Design the hinged head of a drone's landing leg. It holds the leg tube, turns on a shaft, and is pushed by a pair of links. Origin on the shaft; x runs down the leg, z is square to leg and shaft.

- Shaft: 6 mm, between spacer faces 27 mm apart.
- Leg tube: 22 mm outside, its end at x -9. The socket must grip it up to x 40.
- Links: their inner faces are 6 mm apart, on a 6 mm sleeve at (-19, 11). They push with up to 530 N on a hard landing.
- Helper spring: hung on an M3 shoulder screw at (-7, 9.5), on one side or the other, with 4 mm of thread.
- The tube brings 8.8 N m of bending at x 40.
- The leg swings 84 degrees.
- Outdoor use; 3,000 a year.

A tube seat, a hinge and an offset lever in one piece suit die-casting at this volume. It is A380, painted, with 1 degree of draft along the leg.

The body is nearly square, 27 mm at the back, rather than round. Its upper corners leave solid metal outside the tube, and the spring's screw finds its thread there. The hole runs right across, so one casting serves both hands. Just behind the mouth's lead-in the wall is still 1.5 mm at the flats.

The tail is at most 5.8 mm thick, to run between the links, and 5.6 mm at the eye. The sleeve's load there is 530 / (6 × 5.6) = 16 MPa, with at least 2 mm of metal round the eye.

The tube's seat is cast under size with taper, then bored to 22.1 mm with a small lead-in for bonding. Pivot and eye are reamed to 6 mm, because their spacing sets the leg's angle.

The part in build123d (millimetres):

```python
"""Leg socket."""

from math import radians, sin, tan
from build123d import *

DRAFT = 1
LEG_D = 22
SOCKET_BACK, SOCKET_FLOOR, SOCKET_FRONT, SOCKET_W = -12, -9, 40, 27
LEG_PIN = (-19, 11)
SPRING_PIN = (-7, 9.5)
EYE_R = 5
EYE_T = 5.8
EYE_D = 6
CUT = Mode.SUBTRACT
ACROSS = {"X": (Plane.YZ, 1), "Y": (Plane.XZ, -1), "Z": (Plane.XY, 1)}


def outline(corners):
    """A sketch through corners (u, v) or (u, v, radius)."""
    if sum(a[0] * b[1] - a[1] * b[0] for a, b in zip(corners, corners[1:] + corners[:1])) < 0:
        corners = corners[::-1]
    ends, edges = [], []
    for before, corner, after in zip(corners[-1:] + corners, corners, corners[1:] + corners[:1]):
        here = Vector(*corner[:2])
        back, on = ((Vector(*p[:2]) - here).normalized() for p in (before, after))
        radius, half = corner[2] if corner[2:] else 0, radians(back.get_angle(on)) / 2
        ends.append((here + back * (radius / tan(half)), here + on * (radius / tan(half))))
        if radius:
            edges.append(Edge.make_three_point_arc(ends[-1][0], here + (back + on).normalized() * (radius / sin(half) - radius), ends[-1][1]))
    edges += [Edge.make_line(a[1], b[0]) for a, b in zip(ends, ends[1:] + ends[:1])]
    assert all((b[0] - a[1]).dot(Vector(*q[:2]) - Vector(*p[:2])) > 0 for a, b, p, q in zip(ends, ends[1:] + ends[:1], corners, corners[1:] + corners[:1])), "radii overlap"
    face = Face(Wire(edges))
    return Sketch([face if face.normal_at().Z > 0 else -face])


def oblong(u0, u1, v0, v1, radius=0):
    return outline([(u, v, radius) if radius else (u, v) for u, v in ((u0, v0), (u1, v0), (u1, v1), (u0, v1))])


def prism(sketch, start, end, axis="Z", taper=0, mode=Mode.ADD):
    """Extrudes a sketch from start to end along an axis; with taper it narrows toward the end."""
    plane, sign = ACROSS[axis]
    solids = []
    for face in sketch.faces():
        solid = Solid.extrude(face, (0, 0, abs(end - start)))
        if taper:
            solid = solid.draft(solid.faces().filter_by(Plane.XY, reverse=True), Plane.XY, taper)
        solid = solid.mirror(Plane.XY) if sign * (end - start) < 0 else solid
        solids.append(solid.moved(plane.offset(sign * start).location))
    add(solids, mode=mode)


def rod(d, start, end, at=((0, 0),), axis="Z", taper=0, mode=Mode.ADD):
    """Round bosses from start to end along an axis; with taper they narrow toward the end."""
    plane, sign = ACROSS[axis]
    length, way = abs(end - start), plane.z_dir * sign * (end - start)
    feet = [Plane(plane.from_local_coords((u, v, sign * start)), z_dir=way) for u, v in at]
    add([Solid.make_cone(d / 2, d / 2 - length * tan(radians(taper)), length, f) if taper else Solid.make_cylinder(d / 2, length, f) for f in feet], mode=mode)


def bore(d, start, end, at=((0, 0),), axis="Z", taper=0):
    rod(d, start, end, at, axis, taper, CUT)


def lead_in(d, mouth, inward, at=((0, 0),), axis="Z", size=0.3):
    bore(d + 2 * size, mouth, mouth + inward * (size + 0.2), at, axis, 45)


drilled = True

half, (x, z) = SOCKET_W / 2, LEG_PIN
fin = oblong(-EYE_T / 2, EYE_T / 2, -8, z + EYE_R + 0.3, 0.8)
with BuildPart() as socket:
    prism(fin, SOCKET_BACK, x - EYE_R - 1, "X", DRAFT)  # tail for the links
    prism(outline([(SOCKET_BACK, -7), (SOCKET_BACK, z + EYE_R + 1.5), (x - EYE_R, z + EYE_R + 0.2, EYE_R), (x - EYE_R, z - 3, EYE_R)]), -half, half, "Y", mode=Mode.INTERSECT)
    prism(fin, SOCKET_BACK, 4, "X", DRAFT)
    prism(outline([(-half, -half, 8), (half, -half, 8), (half, half, 2.5), (-half, half, 2.5)]), SOCKET_BACK, SOCKET_FRONT, "X", DRAFT)
    bore(LEG_D - 0.5, SOCKET_FRONT, SOCKET_FLOOR + 0.4, axis="X", taper=1.5)
    if drilled:
        bore(LEG_D + 0.1, SOCKET_FRONT, SOCKET_FLOOR, axis="X")
        lead_in(LEG_D + 0.1, SOCKET_FRONT, -1, axis="X")
        bore(6, -half, half, axis="Y")
        bore(EYE_D, -4, 4, [LEG_PIN], "Y")
        bore(3, -half, half, [SPRING_PIN], "Y")

result = socket.part
```
